Fifty times a year, a rail cart's frame has to be closed at its driven end. Measured from the cart's middle and down from the deck's underside, the closing piece joins two box beams, whose walls stand between 483 and 706 on each side and are 378 deep, and two edge bars with inner faces at 982, 120 deep. A bracket 20 thick, 250 left of the middle, is welded to its inner face down to 180 and brings 3.8 kN. Two track buffers of 125 diameter strike it at 550 either side and 305 down, with up to 12 kN each. Motor and brake lie behind it, from 70 left to 245 right of the middle and from 250 down, and must be reached from outside. The rail top is 490 down; keep 40 mm above it free.

One plate can close the beams, back the buffers and still leave a way in to the motor, if its depth follows what lies behind it. I cut it by laser from 10 mm S235.

In front of each beam it is 378 deep, so the buffer's whole face, from 242 to 368 down, lands on plate. Between the beam's walls, 203 apart, 12 kN bends a strip 200 wide with at most 0.42 kN m, or 126 MPa.

In the middle it is only 180 deep. That edge clears the motor by 70 mm and still gives the bracket its full weld. The opening is 706 wide at the top and widens to 966 between the beams, room for hands and spanners.

Outside the beams the lower edge rises to 114 at the edge bars, as the bending in the overhang falls toward the tip.

The model, in CadQuery:

```python
"""End plate rear."""

import cadquery as cq

PLATE = 10
TIP_DEEP, END_DEEP, ARCH_DEEP = 114, 378, 180
ARCH_X, INNER_X, OUTER_X, SKIRT_X = 353, 483, 706, 982  # the end plate's corners; INNER_X and OUTER_X are also the beam's outside

right = [(ARCH_X, -ARCH_DEEP), (INNER_X, -END_DEEP), (OUTER_X, -END_DEEP), (SKIRT_X, -TIP_DEEP), (SKIRT_X, 0)]
left = [(-x, y) for x, y in reversed(right)]

result = cq.Workplane("XY").polyline([*right, *left]).close().extrude(PLATE)
```
